- Back of a small electronics box on a robot's arm, 150 a year.
- Datum: the middle of the circuit board, seen from the board's side; x runs to the robot's rear.
- Board: 100 x 64 mm, held by M3 screws at x ±45 and ±27 mm up, on 10 mm spacers.
- Arm: a flat plate behind, with two holes for M4 at x 15 and 60, 44 mm below the datum. Those screws come from the arm's far side. The arm backs only the plate's lower edge from x 0 rearward, up to 29 mm below the datum as far as x 71; from there its edge slopes down to 46 mm below at x 81, and past that it stays lower still. The rest of the plate is open behind.
- Cover: comes off toward the viewer for service. Its feet take M4 screws at x ±84 and ±36 mm up, and end at x ±92.
- The arm swings and stops many times an hour; putty splashes.

Everything here screws to one flat plate, so a laser-cut sheet with no folds will do. It measures 184 x 112 mm, which brings it level with the ends of the cover's feet and leaves 12 mm beyond the arm's screws.

The thickness comes from the board's screws. Tapped straight into 3.04 mm sheet, M3 finds six turns of thread, so the board needs no nuts behind it. The same thickness keeps the plate stiff, although it hangs on only two screws near its lower edge.

The M4 screws are undone more often or from places where no spanner reaches, so they get self-clinching nuts in 5.4 mm holes. The four for the cover are pressed in from behind, and the two for the arm from the board's side, so that each screw pulls its nut into the sheet. 5052 is soft enough for them. The plate is powder coated.

CAD program (CadQuery, mm):

```python
"""Tool box base.

Drawn with y downward: seen from the board's side, x runs to the left. The back is z = 0, and the board's side is z = 3.04.
"""

import cadquery as cq


def grid(us, vs):
    return [(u, v) for u in us for v in vs]


def both(size, about=0):
    return (about - size, about + size)


STRIP = 3.04
CLINCH_HOLE = 5.4  # M4 self-clinching nut
TOOL_BOARD = (100, 64)
BOARD_EDGE = 5
TOOL_BOX = (184, 112, 42)
TOOL_BOX_SCREWS = grid(both(TOOL_BOX[0] / 2 - 8), both(36))
TOOL_BOX_MOUNTS = grid((15, 60), [-44])


def board_holes(size):
    return grid(both(size[0] / 2 - BOARD_EDGE), both(size[1] / 2 - BOARD_EDGE))


result = (
    cq.Workplane("XY")
    .rect(TOOL_BOX[0], TOOL_BOX[1])
    .extrude(STRIP)
    .edges("|Z")
    .fillet(4)
    .faces(">Z")
    .workplane(origin=(0, 0, STRIP))
    .pushPoints(TOOL_BOX_SCREWS + [(x, -z) for x, z in TOOL_BOX_MOUNTS])
    .hole(CLINCH_HOLE)
    .pushPoints(board_holes(TOOL_BOARD))
    .hole(3)
)
```
